Between the cylinder of a gripper and the greased room below it, a rod passes through a 7 mm aluminium partition. This part guides and seals the rod there. Heights start at the partition's underside.

- Seat in the partition: 22 H7, through.
- Rod: ground steel, 15.92 mm, sliding 12 mm.
- Rod seal: O-ring 16 by 2.
- The piston lands on this part at height 8 with 3.7 kN. Its flat underside begins at 16.6 mm diameter, and there is room out to 50 mm.
- A moving part comes within 0.5 mm of the partition's underside, so nothing may hang below it.
- Air at 7 bar above, none below; no leak round the outside.
- 5 to 60 °C.
- 300 a year.

Guide, gland and piston stop fit in one turned piece. Phosphor bronze runs well on a ground rod and takes the landings.

The outside is 22.06 h7, so in its H7 seat it is 0.018 to 0.060 mm tight. Warming by 40 °C costs about 0.005 mm, because aluminium grows more than bronze. Retaining compound seals the seat.

A flange 27 mm across and 1 mm thick rests on the partition and puts the stop at height 8. If all 3.7 kN sheared it at the barrel, the stress would be 3,700 / (π × 22.06 × 1) = 53 MPa.

The bore is 16 mm, which leaves 0.08 mm for the rod before pressing closes it slightly. The seal's groove is 19.3 mm at its root and leaves 1.4 mm of wall. The lower end is flush, with a lead-in for the rod and a taper outside for pressing.

The part in FreeCAD (millimetres):

```python
"""Rod bush."""

import FreeCAD as App
import Part
from FreeCAD import Vector

EDGE = 0.3
LEAD_IN = 0.5
PARTITION_T = 7
ROD_D = 16
BUSH_D, BUSH_TIGHT, BUSH_FLANGE_D, BUSH_FLANGE_T = 22, 0.06, 27, 1  # the bush is h7 in an H7 seat
ROD_GROOVE_D = 19.3
ROD_GROOVE_W = 2.65
ROD_GROOVE_Z = 3.6


def section(*points):
    """A closed outline in the XZ plane."""
    corners = [Vector(x, 0, z) for x, z in points]
    return Part.Face(Part.makePolygon(corners + corners[:1]))


r, bore, root, top = (BUSH_D + BUSH_TIGHT) / 2, ROD_D / 2, ROD_GROOVE_D / 2, PARTITION_T + BUSH_FLANGE_T
low, high = ROD_GROOVE_Z, ROD_GROOVE_Z + ROD_GROOVE_W
bush = section(
    (bore + LEAD_IN, 0), (r - EDGE, 0), (r, 2 * EDGE), (r, PARTITION_T), (BUSH_FLANGE_D / 2, PARTITION_T), (BUSH_FLANGE_D / 2, top),
    (bore + EDGE, top), (bore, top - EDGE), (bore, high), (root, high), (root, low), (bore, low), (bore, LEAD_IN)
).revolve(Vector(0, 0, 0), Vector(0, 0, 1), 360)

result = bush
Part.show(result)
```
